- Front half of a reception robot's head; 100 a year, seen from close up.
- Datum: the nod axis, across the head at mid-depth; heights upward from it.
- Head: about 196 mm wide and 95 mm deep in front, from −30 to 145.
- Neck: a bowl of 65 mm radius about the axis, 74 mm wide. The head nods 15° each way, and no finger may enter the gap.
- Head frame: table at 142, with screws at x ±15, 18 mm forward. The hat stands on top; its camera lead comes down 45 mm forward.
- Rear half: meets at mid-depth, with screws at x ±68, height 22.
- Eyes at x ±43, height 81: oval lenses 46 x 64 x 3 mm, each lit by a board with screws 58 mm apart.
- Mouth at 11: an arc-shaped lens 6 mm wide and 3 mm thick, with no light behind it.
- Ears: 84 mm round, centred at 91.
- A 50 N push on the head.

A face has undercuts behind the eyes and lugs inside, which a formed sheet cannot give, and 100 a year pays for no mould. It is printed in ABS, which sands and paints well.

The wall is 2.2 mm. A flat deck, 3 mm thick, closes the top. It rests on the frame's table and takes the hat, and it is also the face on which the shell is printed, upside down.

The chin has a floor, cut to a bowl 1.5 mm larger than the neck's. Both are round about the nod axis, so the gap stays 1.5 mm at every angle.

Behind each eye a thick pad holds the lens in a seat 6 mm deep, with a window behind it. The light board is screwed to the pad's back, 7 mm behind the lens, so its light can spread. The sockets blend out toward the brows. Two lugs at the jaw take thread-forming screws from the rear half.

The part in build123d (millimetres):

```python
"""Face shell. Heights are from the floor: the nod axis lies along x at y = 0, z = 1280. The face looks toward -y."""

import functools
import math
from build123d import *

HEAD_WALL = 2.2
BOND = 0.15
LEAN = 0.055
CLEAR = {2.2: 2.6, 2.5: 2.9, 2.9: 3.4, 3: 3.4, 4: 4.5, 5: 5.5, 6: 6.6, 8: 9}
PILOT = {2.2: 1.7, 2.9: 2.3}  # for thread-forming screws
GOWN = (  # the skirt's outside, and the inside of the shells that lap over it
    (228, 219, 223, 223, 3, 0.22), (275, 203, 203, 203, 2.85, 0.18), (313, 184, 179, 179, 2.7, 0.13), (350, 163, 155, 155, 2.5, 0.08),
    (395, 138, 130, 130, 2.4, 0.03), (441, 116, 110, 110, 2.3), (488, 101, 96, 96, 2.3), (535, 92.5, 88, 88, 2.3), (590, 90.5, 85.5, 85.5, 2.3),
    (625, 98, 88, 88, 2.3), (675, 108.5, 92, 92, 2.3), (770, 126.5, 99, 99, 2.4), (840, 135, 99, 99, 2.4), (880, 125, 92, 92, 2.4),
    (925, 109, 82, 82, 2.4), (1000, 108, 81, 81, 2.4))
CHEST = (
    (915, 116, 89, 89, 2.4), (960, 117, 91, 91, 2.4), (1000, 125, 94, 94, 2.5), (1050, 140, 96, 96, 2.7), (1100, 150, 93, 93, 2.9), (1140, 151, 85, 85, 3),
    (1168, 147, 72, 72, 3), (1186, 128, 59, 59, 2.8), (1195, 88, 50, 50, 2.4), (1202, 52, 44, 44, 2.1), (1214, 40, 40, 40, 2.1), (1230, 40, 40, 40, 2.1))
HEAD = (
    (1250, 42, 64, 64, 3), (1258, 47.5, 70, 68, 2.6), (1272, 58, 77, 74, 2.3), (1296, 76, 86, 85, 2.3),
    (1320, 90, 91, 95, 2.3), (1350, 97, 94, 101, 2.4), (1385, 98, 95, 102, 2.4), (1425, 94, 92, 95, 2.1))


def corners(x, y, about=(0, 0)):
    return [(about[0] + i * x, about[1] + j * y) for j in (-1, 1) for i in (1, -1)]


def pair(x, y=0):
    return [(x, y), (-x, y)]


LIGHT_HOLES = [(0, 29), (0, -29)]
PITCH_Z, CHIN_Z, HEAD_TOP = 1280, HEAD[0][0], HEAD[-1][0]
BOWL_R = 65
BOWL_HALF = 37
BOWL_CORNER = 30
BOWL_GAP = 1.5
EYE_X = 43
EYE_Z = 1361
EYE = (23, 32)
EYE_SEAT = 6
EYE_PAD = 13
EYE_SOCKET = ((-3, -0.5, 0), (3, 5, 2.5))  # height over the skin, flare, rise
EAR_Z = 1371
EAR_R = 42
EAR_X = 86
MOUTH_Z = 1291
NOSE_Z = 1318
HEAD_SCREWS = corners(15, 18)
JAW_SCREWS = pair(68, 1302)
UP = (0, 0, 1)
LEFT = (1, 0, 0)
BACK = (0, 1, 0)
UNDER = (Align.CENTER, Align.CENTER, Align.MAX)
CUT, KEEP = Mode.SUBTRACT, Mode.INTERSECT
SIDES = (1, -1)


@functools.cache
def fairing(rows):
    """The run between rows along the outline, and slopes that never overshoot them."""
    rows = [(*row, 0, 0)[:7] for row in rows]
    steps = [math.hypot(b[0] - a[0], max(abs(v - u) for u, v in zip(a[1:4], b[1:4]))) for a, b in zip(rows, rows[1:])]
    rates = [[(v - u) / h for u, v in zip(a, b)] for a, b, h in zip(rows, rows[1:], steps)]
    return rows, steps, [rates[0], *([2 * p * q / (p + q) if p * q > 0 else 0 for p, q in zip(a, b)] for a, b in zip(rates, rates[1:])), rates[-1]]


def row_at(rows, run):
    (rows, steps, slopes), k = fairing(rows), 0
    while k < len(steps) - 1 and run > steps[k]:
        run, k = run - steps[k], k + 1
    t, h = run / steps[k], steps[k]
    return [(1 + 2 * t) * (1 - t) ** 2 * a + t * (1 - t) ** 2 * h * p + t * t * (3 - 2 * t) * b + t * t * (t - 1) * h * q
            for a, b, p, q in zip(rows[k], rows[k + 1], slopes[k], slopes[k + 1])]


def root(rising, low, high):
    for _ in range(36):
        middle = (low + high) / 2
        low, high = (middle, high) if rising(middle) < 0 else (low, middle)
    return low


def run_at(rows, z):
    return root(lambda run: row_at(rows, run)[0] - z, 0, sum(fairing(rows)[1]))


def skin_point(rows, run, turn):
    """A point of the skin, turn radians round from +x. Skins that are formed in halves lean in from their seams."""
    z, half, front, back, n, narrowing, middle = row_at(rows, run)
    c, s = math.cos(turn), math.sin(turn)
    r = (abs(c) ** n + abs(s) ** n) ** (-1 / n)
    y = (back if s > 0 else front) * r * s
    lean = LEAN * (1 - narrowing / GOWN[0][5]) ** 4 if rows in (GOWN, CHEST) else 0
    return Vector(middle + (half * (1 - narrowing * r * s) - lean * abs(y)) * r * c, y, z)


def skin_frame(rows, run, turn, offset=0):
    """The point that stands offset outside the skin, the outward normal and the way up the skin there."""
    point = skin_point(rows, run, turn)
    up = (skin_point(rows, run + 0.01, turn) - point).normalized()
    normal = (skin_point(rows, run, turn + 0.0001) - point).cross(up).normalized()
    return point + normal * offset, normal, up


def round_skin(rows, turn, z, offset=0):
    """A place on a skin, turn degrees round from +x, with its z outward and its y upward."""
    point, normal, _ = skin_frame(rows, run_at(rows, z), math.radians(turn), offset)
    return Location(Plane(point, x_dir=Vector(UP).cross(normal), z_dir=normal))


def on_skin(rows, side, x, z, offset=0):
    """Such a place on the front (side -1) or the back (1)."""
    run = run_at(rows, z)
    return round_skin(rows, math.degrees(side * root(lambda t: x - skin_point(rows, run, side * t).X, 0, math.pi)), z, offset)


def spline(points, closed=False):
    return Edge.make_spline(points, periodic=closed, parameters=list(range(len(points) + closed)))


@functools.cache
def body(rows, wall=0, shut=None, top=None, count=24):
    """The solid inside a skin, or the room inside its wall; shut names the end that the wall closes."""
    sections, around, top = [], 64 if rows is GOWN else 32, top or rows[-1][0]
    for k in range(count + 1):
        run = run_at(rows, top) * {None: k / count, "top": 1 - (1 - k / count) ** 1.7, "bottom": (k / count) ** 1.3}[shut]
        frames = [skin_frame(rows, run, math.tau * (j + 4.5) / around, -wall) for j in range(around)]
        z = {0: rows[0][0] + wall * (shut == "bottom"), count: top - wall * (shut == "top")}.get(k, sum(f[0].Z for f in frames) / around)
        sections.append(Wire(spline([point + up * ((z - point.Z) / up.Z) for point, _, up in frames], closed=True)))
    return Solid.make_loft(sections)


@functools.cache
def hollow(rows, wall, shut=None, top=None, count=24, inset=0):
    """A skin as a closed ring of even wall, or a cup."""
    outer, inner = (body(rows, w, shut, top, count).faces() for w in (inset, inset + wall))
    faces = [f for f in (*outer, *inner) if f.geom_type != GeomType.PLANE]
    for end, a, b in zip(("bottom", "top"), *(f.filter_by(GeomType.PLANE).sort_by(Axis.Z) for f in (outer, inner))):
        faces += [a, b] if end == shut else [Face(a.outer_wire(), [b.outer_wire()])]
    return Solid(Shell(faces)).fix()


def outline(points):
    """A face through corners (x, y, radius)."""
    with BuildSketch() as sketch:
        with BuildLine():
            Polyline([p[:2] for p in points], close=True)
        make_face()
        for x, y, radius in points:
            if radius:
                fillet(sketch.vertices().sort_by_distance((x, y, 0))[0], radius)
    face = sketch.face()
    return face if face.normal_at().Z > 0 else -face


def both_sides(half):
    return [*((-x, y, r) for x, y, r in half[::-1] if x), *half]


def arc_slot(radius, middle, arc, width):
    with BuildSketch() as sketch:
        SlotArc(Edge.make_circle(radius, start_angle=middle - arc / 2, end_angle=middle + arc / 2), width)
    return sketch.face()


def facing(way, at, points=((0, 0),)):
    """Places on the face that looks along way and lies at that coordinate; points give the other two coordinates."""
    k = [abs(v) for v in way].index(1)
    return [Location(Plane((*p[:k], at, *p[k:]), z_dir=way)) for p in points]


def within(frames, places):
    return [frame * place for frame in frames for place in places]


def lifted(places, height):
    return within(places, [Pos(0, 0, height)])


def drill(d, depth, places):
    with Locations(*places):
        Cylinder(d / 2, depth, align=UNDER, mode=CUT)


def block(x, y, z, mode=Mode.ADD):
    """A box between two coordinates on each axis."""
    with Locations((sum(x) / 2, sum(y) / 2, sum(z) / 2)):
        Box(*(abs(b - a) for a, b in (x, y, z)), mode=mode)


EYES, MOUTH = [on_skin(HEAD, -1, s * EYE_X, EYE_Z) for s in SIDES], on_skin(HEAD, -1, 0, MOUTH_Z)
EARS = [Location(Plane((s * EAR_X, 0, EAR_Z), x_dir=(0, s, 0), z_dir=(s, 0, 0))) for s in SIDES]
HEAD_HINGE = Pos(0, 0, PITCH_Z)


def mouth_outline(play):
    return Pos(0, 24, 0) * arc_slot(24, 270, 70, 6 + play)


def neck_bowl(grown):
    """The top of the neck is round about the pitch axis, so that the gap under the head is the same at every nod."""
    with BuildPart() as bowl:
        section = outline(both_sides([(BOWL_HALF + grown, 0, 0), (BOWL_HALF + grown, BOWL_R + grown, BOWL_CORNER + grown)]))
        revolve(HEAD_HINGE * (Plane.XZ * section), Axis(HEAD_HINGE.position, LEFT))
    return bowl.part


def head_half(side):
    """Half of the head with its deck, its floor round the neck, ear holes and the lugs for the jaw screws."""
    with BuildPart() as lugs:
        block((-110, 110), (-110, 110), (HEAD_TOP - 3, HEAD_TOP + 1))
        block((-110, 110), (-110, 110), (CHIN_Z - 1, CHIN_Z + 3))
        for x, z in JAW_SCREWS:
            way = math.copysign(1, x)
            extrude(Plane.XZ.offset(-6) * outline([(x - 4 * way, z - 5, 0), (x + 30 * way, z - 5, 0), (x + 30 * way, z + 20, 0), (x - 4 * way, z + 4, 0)]), 18)
        if side < 0:
            with BuildSketch(*(Plane(place) for place in lifted(EYES, -EYE_PAD))):
                Ellipse(EYE[0] + 3, EYE[1] + 4)
            extrude(amount=EYE_PAD + 2)
        add(body(HEAD, HEAD_WALL / 2), mode=KEEP)
    add(hollow(HEAD, HEAD_WALL))
    add(lugs.part)
    block((-120, 120), (0, 130 * side), (1200, 1500), KEEP)
    add(neck_bowl(BOWL_GAP), mode=CUT)
    drill(2 * EAR_R + 2 * BOND, 34, lifted(EARS, 26))


with BuildPart() as face:
    head_half(-1)
    with BuildPart(mode=Mode.PRIVATE) as nose:
        for height, width, length, rise in ((-1.8, 9, 17, 7), (2, 6.5, 11, 3), (5, 3.5, 5, 0), (6, 1, 1.5, -0.5)):
            with BuildSketch(Plane(on_skin(HEAD, -1, 0, NOSE_Z) * Pos(0, rise, height))):
                Ellipse(width, length)
        loft()
    add(nose.part)
    with BuildSketch(*(Plane(place) for place in lifted(EYES, -EYE_SEAT))):
        Ellipse(EYE[0] + 0.3, EYE[1] + 0.3)
    extrude(amount=EYE_SEAT + 2, mode=CUT)
    for eye in EYES:  # the sockets blend out toward the brows
        loft([eye * Pos(0, rise, height) * Face(Wire(Edge.make_ellipse(EYE[0] + flare, EYE[1] + flare + rise))) for height, flare, rise in EYE_SOCKET], ruled=True, mode=CUT)
    with BuildSketch(*(Plane(place) for place in EYES)):
        Ellipse(EYE[0] - 4, EYE[1] - 8)
    extrude(amount=-EYE_PAD - 1, mode=CUT)
    drill(PILOT[2.2], 7, within(EYES, facing(UP, 6 - EYE_PAD, LIGHT_HOLES)))
    extrude(MOUTH * mouth_outline(0.3), 8, both=True, mode=CUT)
    drill(PILOT[2.9], 10, facing(BACK, 0, JAW_SCREWS))
    drill(14, 4, facing(UP, HEAD_TOP, [(0, -45)]))  # lead of the hat camera
    drill(CLEAR[2.9], 4, facing(UP, HEAD_TOP, HEAD_SCREWS[:2]))

result = face.part
```
